Design the wall in front of a mower's engine bay. Datum: centreline, y forward, z from the ground. Its front face is at y = −282.

- Hull sides: inner faces at x = ±224, with M8 screws from outside at y = −312, z = 312 and 348. Allow 1 mm shims.
- A deck rests on top at z = 864: M8 screws from above at x = ±208, y = −303. Hinge nuts hang below it at x = 0 and ±140, y = −320.
- The pumps are already in place and pass through: within x = ±110 up to z = 510, their hoses within ±165 up to z = 410.
- On the rear face: air cleaner, 1.2 kg, M8 at x = ±70, z = 697; fuel filter, 0.6 kg, M8 at x = −150 and −110, z = 600. The cleaner's 100 mm element draws out sideways at y = −357.
- Cable bundles pass at x = ±170, z = 480, in grommets for 50 mm holes.

80 a year.

Because the pumps are in first, the wall must drop over them. Its opening is therefore open at the bottom: 370 mm wide for the hoses, then 250 mm up to z = 524 for the pumps.

That leaves two legs 38 mm wide, which need folded edges. The side flanges are 50 mm deep at the bottom, where the hull screws enter, and taper to 24 mm above z = 620. There they end at y = −306, just clear of the element. The top flange, 50 mm deep, carries the deck.

The loads are small, so 3 mm S235 is enough, laser-cut and folded. At 446 mm wide it leaves 1 mm a side for the shims. Weld nuts in the flanges let the hull and deck screws be turned from outside alone. Three 15 mm holes clear the deck's hinge nuts. Two 50 mm holes take the cable grommets.

The part in CadQuery (millimetres):

```python
"""Front bulkhead."""

import cadquery as cq

HULL_X = 224
SHIM_T = 1
DECK_Z = 868
DECK_T = 4
BULKHEAD_Y, BULKHEAD_T = -285, 3
LID_HINGE = (-335, 874)
CRANK_Z = 410
SIDES = (1, -1)  # right, left
CLEAR = {3: 3.4, 4: 4.5, 5: 5.5, 6: 6.6, 8: 9, 10: 11, 12: 13.5, 16: 17.5}  # ISO 273 medium

WELD_NUT = {6: (10, 5, 8), 8: (14, 6.5, 10.5)}  # DIN 929: across flats, height, the hole for its collar
INSET_X = HULL_X - SHIM_T
BULKHEAD_SCREWS = [(-312, 312), (-312, 348)]
HINGE_SCREW = 15
GROMMET_D = 50

LID_HINGES = [(x, LID_HINGE[0]) for x in (-140, 0, 140)]
STRUT_X = 208
STRUT_SCREWS = [(side * STRUT_X, -303) for side in SIDES]
BULKHEAD_LEADS = [(x, 480) for x in (-170, 170)]
AIR_CLEANER, FUEL_FILTER = (0, CRANK_Z + 287), (-130, 600)
AIR_CLEANER_SCREWS = [(AIR_CLEANER[0] + x, AIR_CLEANER[1]) for x in (-70, 70)]
FUEL_FILTER_SCREWS = [(FUEL_FILTER[0] + x, FUEL_FILTER[1]) for x in (-20, 20)]

y, top, reach, foot = BULKHEAD_Y + BULKHEAD_T, DECK_Z - DECK_T, -332, 290
t = BULKHEAD_T
bend = 2 * t  # outside radius of the folds

# web and side flanges
inside = (
    cq.Workplane("XY", origin=(0, 0, foot - 10))
    .moveTo(0, y - t - 50)
    .rect(2 * (INSET_X - t), 100)
    .extrude(top - foot + 20)
    .edges("|Z and >Y")
    .fillet(bend - t)
)
part = (
    cq.Workplane("YZ")
    .polyline([(y, foot), (y, top - 30), (y - 24, top - 30), (y - 24, 620), (reach, 420), (reach, foot)])  # the air filter draws out past them
    .close()
    .extrude(INSET_X, both=True)
    .edges("|Z and >Y")
    .fillet(bend)
    .cut(inside)
)

# top of the web, folded over under the deck
fold = (
    cq.Workplane("YZ")
    .moveTo(y, top - 30)
    .lineTo(y, top - bend)
    .tangentArcPoint((y - bend, top), relative=False)
    .lineTo(reach, top)
    .lineTo(reach, top - t)
    .lineTo(y - bend, top - t)
    .tangentArcPoint((y - t, top - bend), relative=False)
    .lineTo(y - t, top - 30)
    .close()
    .extrude(INSET_X - bend, both=True)
)
flange = cq.Workplane("XY").box(2 * 218, y - bend - reach, t, centered=(True, False, False)).translate((0, reach, top - t))
part = part.union(fold).union(flange)

web = cq.Workplane("XZ", origin=(0, y, 0))
opening = (
    web.polyline([(185, foot - 40), (185, 420), (125, 440), (125, 524), (-125, 524), (-125, 440), (-185, 420), (-185, foot - 40)])
    .close()
    .extrude(5, both=True)
    .edges("|Y")
    .fillet(15)
)
part = part.cut(opening)  # it straddles the pumps

part = part.cut(web.pushPoints(BULKHEAD_LEADS).circle(GROMMET_D / 2).extrude(5, both=True))
part = part.cut(web.pushPoints(AIR_CLEANER_SCREWS + FUEL_FILTER_SCREWS).circle(CLEAR[8] / 2).extrude(5, both=True))
part = part.cut(cq.Workplane("YZ").pushPoints(BULKHEAD_SCREWS).circle(WELD_NUT[8][2] / 2).extrude(INSET_X + 1, both=True))

deck = cq.Workplane("XY", origin=(0, 0, top))
part = part.cut(deck.pushPoints(STRUT_SCREWS).circle(WELD_NUT[8][2] / 2).extrude(5, both=True))
part = part.cut(deck.pushPoints([(x, v + HINGE_SCREW) for x, v in LID_HINGES]).circle(15 / 2).extrude(5, both=True))  # room for the deck's weld nuts

result = part
```
